Closes the rear of a motor over its encoder and carries the signal lead's outlet. Oil and chips outside, IP65.

Datum: shaft axis; z = 0 at the motor's mounting face, rear towards -z; y up; mm.

- Shield: face at z -79.5, 60 square, recess 48 across and 1.7 deep. A 1.2 O-ring lies in a rebate 0.9 deep, out to 51.2. M2.5 threads at (-16.6, 26.8), (±26.8, -16.6), (27.2, 10.5).
- M3 heads, 5.5 across, stand out to z -81 at (±26.8, 16.6), (±16.6, -26.8).
- Encoder: 43.8 across, reaching z -88.3.
- Outlet: underside at y 35, 16.4 long by 23.6 wide, centred on x 17.8, z -82.6; four M2 screws, 12 x 19. Its plug, 6.4 x 3, passes down to the encoder.
- M5 heads, 8.5 across, and their key pass each corner on a 70 circle.
- Nothing beyond z -100. 100,000 a year.

A thin shell with a pedestal on one side is a die-casting job; A380 fills walls of about 2 mm. The joint face, which bears on the O-ring, and the pedestal's top are milled flat.

A 5 mm plate takes the four screws and is notched round the M3 heads. Behind it a round crown, 48.8 mm across, ends at z -91 with a 1.8 mm back, 0.9 mm clear of the encoder. A 47.8 mm spigot centres the cover.

The outlet is longer than the cover, so the pedestal reaches forward over the shield to z -74.5. It also bridges one corner channel at y 30.2, which lets the M5 head and key pass beneath. There it is 4.8 mm thick, so three of the M2 holes break through; they must lie outside the outlet's seal. A 9 x 6.2 mm way, cored by a slide, lets the plug through. A pocket from the rear thins the heavy metal beside the pedestal.

CAD program (build123d, mm):

```python
"""Encoder cover."""

from functools import cache
from math import copysign, radians, tan
from build123d import *

FRAME = 60
HALF = FRAME / 2
HOUSING_BACK = -74.5
SHIELD_BACK = -79.5
COVER_STEP = -84.5
COVER_BACK = -91
CHANNEL, FACET, LUG_R, CHANNEL_R = 20.2, 22.7, 2.2, 1  # corner channels: an ISO 4762 M5 head passes with 0.3 to spare
LUG_OUT, LUG_IN = 26.8, 16.6
FRAME_SCREWS = [(-LUG_OUT, LUG_IN), (LUG_OUT, LUG_IN), (-LUG_IN, -LUG_OUT), (LUG_IN, -LUG_OUT)]
COVER_SCREWS = [(-LUG_IN, LUG_OUT), (-LUG_OUT, -LUG_IN), (LUG_OUT, -LUG_IN), (27.2, 10.5)]
HEAD_RELIEF = 3.2
CAST_DRAFT = 1.5
CAST_FILLET = 0.8
M25_CLEAR = 2.9
BOARD_FRONT = -83.8
CROWN_D, ROOM_D, COVER_WALL = 48.8, 44.6, 1.8
COVER_SPIGOT_D, COVER_SPIGOT_L = 47.8, 1.4
SHOULDER = [(22.3, 9.7), (17.8, 22.8), (13.2, 23.6)]
PEDESTAL_NEAR, PEDESTAL_FAR, PEDESTAL_UNDER, PEDESTAL_TOP, PEDESTAL_STOCK = 5.6, 30, 30.2, 35, 0.7
COVER_WINDOW, COVER_WINDOW_SIZE, COVER_WINDOW_END = (14.5, -84.1), (9, 6.2), 12  # the board's plug passes
COVER_POCKET_AT, COVER_POCKET, COVER_POCKET_DEPTH = (-1, 26.1), (19, 3.6), 8.5  # cored from the rear
OUTLET_THREAD = 5.5
OUTLET_AT = (-82.6, 17.8)
OUTLET_SCREWS = (12, 19)
GLAND_BOX_SCREWS = [(a * OUTLET_SCREWS[0] / 2, b * OUTLET_SCREWS[1] / 2) for a in (-1, 1) for b in (-1, 1)]
BELOW = (Align.CENTER, Align.CENTER, Align.MAX)


def section(*points):
    """Half of a round piece's section, ready to be revolved about Z: (diameter, z), or (diameter, z, fillet radius)."""
    with BuildSketch(Plane.XZ, mode=Mode.PRIVATE) as sketch:
        with BuildLine():
            Polyline([(d / 2, z) for d, z, *_ in points], close=True)
        make_face()
        for d, z, radius in (p for p in points if len(p) == 3):
            fillet(sketch.vertices().sort_by_distance((d / 2, z, 0))[0], radius)
    return sketch.sketch


def on_top(height):
    """A plane that lies on top of the motor: its x is along the shaft, its y across."""
    return Plane(origin=(0, height, 0), x_dir=(0, 0, 1), z_dir=(0, 1, 0))


def drafted(d, depth, degrees):
    return d + 2 * depth * tan(radians(degrees))


@cache
def frame_outline():
    """The square with a faceted channel at each corner, common to housing, shield and cover."""
    corner = [(HALF, CHANNEL), (FACET, CHANNEL), (CHANNEL, FACET), (CHANNEL, HALF)]
    with BuildSketch(mode=Mode.PRIVATE) as sketch:
        Polygon(*[Vector(p).rotate(Axis.Z, 90 * k) for k in range(4) for p in corner], align=None)
        fillet([v for v in sketch.vertices() if max(abs(v.X), abs(v.Y)) > FACET + 1], LUG_R)
        fillet([v for v in sketch.vertices() if max(abs(v.X), abs(v.Y)) < FACET + 1], CHANNEL_R)
    return sketch.sketch


def head_reliefs(z):
    """Open notches in the lugs, round the frame screws' heads."""
    with BuildSketch(Plane.XY.offset(z), mode=Mode.PRIVATE) as sketch:
        with Locations(*[(x + copysign(HEAD_RELIEF, x), y + copysign(HEAD_RELIEF, y)) for x, y in FRAME_SCREWS]):
            RectangleRounded(4 * HEAD_RELIEF, 4 * HEAD_RELIEF, HEAD_RELIEF)
    return sketch.sketch


def cover_room():
    """The hollow that takes the encoder."""
    mouth, floor = SHIELD_BACK + COVER_SPIGOT_L, COVER_BACK + COVER_WALL
    with BuildPart(mode=Mode.PRIVATE) as room:
        revolve(section((0, mouth), (drafted(ROOM_D, mouth - BOARD_FRONT, 3), mouth), (drafted(ROOM_D, floor - BOARD_FRONT, 3), floor, CAST_FILLET), (0, floor)), Axis.Z)
    return room.part


@cache
def cover_casting(joint_stock):
    """The encoder cover as it leaves the die, with stock on the pedestal and, if given, on the joint face."""
    top, joint = PEDESTAL_TOP + PEDESTAL_STOCK, Plane.XY.offset(SHIELD_BACK)
    with BuildPart() as cover:
        with BuildSketch(joint) as plate:
            add(frame_outline())
            add(head_reliefs(0), mode=Mode.SUBTRACT)
        extrude(amount=COVER_STEP - SHIELD_BACK, taper=CAST_DRAFT)
        with BuildSketch(joint) as crown:
            Circle(CROWN_D / 2)
            # the corner's channel runs on under the pedestal, for the mounting screw's key
            Polygon(*[(-x, y) for x, y in SHOULDER[::-1]], (CHANNEL, SHOULDER[0][1]), (CHANNEL, PEDESTAL_UNDER), (PEDESTAL_FAR, PEDESTAL_UNDER),
                    (PEDESTAL_FAR, top), (PEDESTAL_NEAR, top), (PEDESTAL_NEAR, HALF), (-SHOULDER[2][0], HALF), align=None)
            fillet([v for v in crown.vertices() if CHANNEL < v.Y <= HALF], 1.8)
        extrude(amount=COVER_BACK - SHIELD_BACK, taper=CAST_DRAFT)
        if joint_stock:
            extrude(plate.sketch, amount=joint_stock)
        with BuildSketch(joint):  # the pedestal reaches forward over the shield
            with Locations((PEDESTAL_NEAR, PEDESTAL_UNDER)):
                Rectangle(PEDESTAL_FAR - PEDESTAL_NEAR, top - PEDESTAL_UNDER, align=Align.MIN)
        extrude(amount=HOUSING_BACK - SHIELD_BACK, taper=CAST_DRAFT)
        end = SHIELD_BACK + COVER_SPIGOT_L
        revolve(section((0, SHIELD_BACK), (COVER_SPIGOT_D, SHIELD_BACK), (COVER_SPIGOT_D - 0.4, end), (0, end)), Axis.Z)
        add(cover_room(), mode=Mode.SUBTRACT)
        with BuildSketch(Plane.XY.offset(COVER_BACK)), Locations(COVER_POCKET_AT):
            RectangleRounded(*COVER_POCKET, 1.4)
        extrude(amount=COVER_POCKET_DEPTH, taper=3.5, mode=Mode.SUBTRACT)
        with BuildSketch(on_top(top)), Locations(COVER_WINDOW[::-1]):  # the encoder lead's way
            SlotOverall(*COVER_WINDOW_SIZE, rotation=90)
        extrude(amount=COVER_WINDOW_END - top, taper=CAST_DRAFT, mode=Mode.SUBTRACT)
    return cover.part


with BuildPart() as cover:
    add(cover_casting(0))
    split(bisect_by=on_top(PEDESTAL_TOP), keep=Keep.BOTTOM)
    with Locations(on_top(PEDESTAL_TOP)), Locations(*[(OUTLET_AT[0] + x, OUTLET_AT[1] + y) for x, y in GLAND_BOX_SCREWS]):
        Cylinder(2 / 2, OUTLET_THREAD, align=BELOW, mode=Mode.SUBTRACT)
        Cylinder(1.6 / 2, OUTLET_THREAD + 0.65, align=BELOW, mode=Mode.SUBTRACT)
    with Locations(*[(x, y, SHIELD_BACK) for x, y in COVER_SCREWS]):
        Cylinder(M25_CLEAR / 2, SHIELD_BACK - COVER_STEP, align=BELOW, mode=Mode.SUBTRACT)

result = cover.part
```
